- A finger on a delivery drone's belly that steers one end of the cargo box into place as it is lifted by hand, and then keeps it from sliding lengthwise in flight.
- Datum: the top edge of the box's end wall, with the box in place.
- The box may arrive 6 mm too far out. Seated, it should have 1 to 3 mm of play.
- The belly's side wall is upright and flat from 29 mm above the datum up, and draws in below that; at the tail it ends 29 mm short of the box's end. The wall is thickened to 3 mm from 29 to 49 mm inboard and from 19 to 39 mm above the datum; fix it there, on the flat part.
- Two fingers work at each end, one on each side wall.
- Load: 2.5 kg of box and food in a 1 g stop, so 12.5 N per finger, lengthwise.
- Outdoors; 800 a year.

The load acts along the wall, so a flat plate standing on edge to it is stiff enough without a bend. I laser it from 3 mm 7075.

The foot reaches inboard to the thickened patch and has two 3.2 mm holes, 11.5 mm apart. With 12.5 N at the box's top edge, 34 mm below them, each screw takes 12.5 × 34 / 11.5 = 37 N from the turning moment, which is little for M3.

From there the finger reaches out past the end of the wall and down beside the box. At the box's top edge it stands about 1.4 mm clear. Below that it slopes away at about 20°, so 16 mm further down it is 7 mm clear and catches a box that is 6 mm out. The tip is rounded so that it doesn't cut the card. A narrow slot runs down the finger.

Being flat, the same piece turned over fits the other end.

The part in OpenSCAD (millimetres):

```openscad
// Box guide. x runs along the wall toward the box's end, y up; the top edge of the box's end wall lies at x = 160, y = 212.

$fn = 96;

GUIDE_T = 3;
GUIDE_HOLES = [[115.5, 246], [127, 246]];
GUIDE = [[111, 251], [111, 241], [151, 241], [161, 213], [167, 196], [173, 192], [178, 196], [166, 251]];
GUIDE_SLOT = [[156, 242], [168, 205], [171, 206], [163, 243]];
eps = 0.01;

// Polygon with its outer and inner corners rounded to radius r
module outline(points, r) {
    offset(r = r) offset(delta = -r)
        offset(r = -r) offset(delta = r)
            polygon(points);
}

module bore(d, length, places) {
    for (p = places)
        translate([p[0], p[1], -eps])
            cylinder(d = d, h = length + 2 * eps);
}

difference() {
    linear_extrude(GUIDE_T)
        outline(GUIDE, 2);
    translate([0, 0, -eps])
        linear_extrude(GUIDE_T + 2 * eps)
            outline(GUIDE_SLOT, 1.2);
    bore(3.2, GUIDE_T, GUIDE_HOLES);
}
```
